This piece links a shovel's handle to its folding blade and carries the screwed ring that locks the fold. Datum: the hinge pin's axis; x runs along the handle.

- Hinge: a 10 mm pin crosswise, between lugs 14.6 mm apart. The lugs' corners sweep to 17.1 mm from the pin. The blade lies 22 mm from it.
- Locking ring: M22 × 2.5 inside, 28 mm long. Its front is at x = 13 locked and x = 18 free, where it must stop.
- A skirt fixed to the ring, 25 mm in bore at its mouth and narrowing inward by 0.6° a side, ends at x = 55 locked and 60 free. A 20 × 3 O-ring must rub in it throughout.
- Handle socket: a steel tube, 23 mm outside and 19 mm inside, starts at x = 56 and is welded on, the weld dressed flush so that the skirt passes over it. The wood inside starts at x = 64.
- Load: 225 N across the handle at x = 445.
- Mud and rain. 100,000 a year.

One solid piece has to hinge, carry a thread and take a weld, so I use C10C: it heads cold, gains strength from it and welds readily. The thread is rolled; the cheeks are milled 14 mm apart and stay flat to x = 17.5, just past the lugs' sweep.

The thread runs from x = 20 to 41. Behind it is a relief 5 mm wide and 18.4 mm across, the thinnest round section: 225 × 404 / 612 = 149 MPa. Its corners have a 1.5 mm radius to keep the peak down.

At x = 46 a 23 mm shoulder stops the ring after its 5 mm of travel. The O-ring's seat, 20.2 mm across, is centred at x = 50, inside the skirt in both positions, and squeezes the cord by about 22 %. A spigot, 19 mm across and 8 mm long, centres the tube and backs the weld, which lies 15 mm from the thread.

CAD program (CadQuery, mm):

```python
"""Nose."""

import cadquery as cq

HOLE_PLAY = 0.2  # of the hinge pin in its hole
STRAP_W = 26
PIN_D = 10
SLEEVE_END = 28
THREAD_D, PITCH = 22, 2.5  # ISO metric coarse thread M22
TURNS = 2  # from locked to free
NOSE_D, NOSE_W, NOSE_TIP, NOSE_TIP_R = 19, 14, -11.5, 4
CHEEK_END, CHEEK_R = 17.5, 2  # the nose is flat as far as the lugs' corners sweep
THREAD_X = 20
GROOVE_D = (18.4, 20.2)  # the thread's relief, as deep as DIN 76, and the O-ring's seat
GROOVE_W, GROOVE_R, GROOVE_LAND = 5, 1.5, 1.5
WELD_X = 56
SPIGOT_L = 8
NECK_D = 23
SOCKET_T = 2
FLAT = STRAP_W / 2  # from the pivot to the lugs' edge, on which the locked ring bears
NECK_X = FLAT + SLEEVE_END + TURNS * PITCH  # this shoulder stops the nut
GROOVE_X = (NECK_X - GROOVE_W / 2, NECK_X + GROOVE_LAND + GROOVE_W / 2)
HANDLE_X = WELD_X + SPIGOT_L  # the wood is driven home against the spigot


def nose_profile(thread_d=THREAD_D):
    """Half the nose before it is grooved: tip, thread, collar and spigot."""
    step, spigot = (thread_d - NOSE_D) / 2, NECK_D / 2 - SOCKET_T
    return (
        cq.Workplane("XY")
        .moveTo(NOSE_TIP, 0)
        .lineTo(HANDLE_X, 0)
        .lineTo(HANDLE_X, spigot)
        .lineTo(WELD_X, spigot)
        .lineTo(WELD_X, NECK_D / 2)
        .lineTo(NECK_X, NECK_D / 2)
        .lineTo(NECK_X, thread_d / 2)
        .lineTo(THREAD_X + step, thread_d / 2)
        .lineTo(THREAD_X, NOSE_D / 2)
        .lineTo(NOSE_TIP + NOSE_TIP_R, NOSE_D / 2)
        .tangentArcPoint((NOSE_TIP, NOSE_D / 2 - NOSE_TIP_R), relative=False)
        .close()
    )


grooves = (
    cq.Sketch()
    .push([(x, (d + NECK_D) / 2) for x, d in zip(GROOVE_X, GROOVE_D)])
    .rect(GROOVE_W, NECK_D)
    .reset()
    .vertices()
    .fillet(GROOVE_R)
)
cheeks = (
    cq.Sketch()
    .push([(0, side * (NOSE_W + NOSE_D) / 2) for side in (-1, 1)])
    .rect(2 * (CHEEK_END + CHEEK_R), NOSE_D)
    .reset()
    .vertices()
    .fillet(CHEEK_R)
)

nose = (
    nose_profile()
    .revolve(360, (0, 0, 0), (1, 0, 0))
    .cut(cq.Workplane("XY").placeSketch(grooves).revolve(360, (0, 0, 0), (1, 0, 0)))
    .cut(cq.Workplane("XY").placeSketch(cheeks).extrude(NOSE_D, both=True))
    .cut(cq.Workplane("XZ").circle((PIN_D + HOLE_PLAY) / 2).extrude(NOSE_D, both=True))
)

result = nose
```
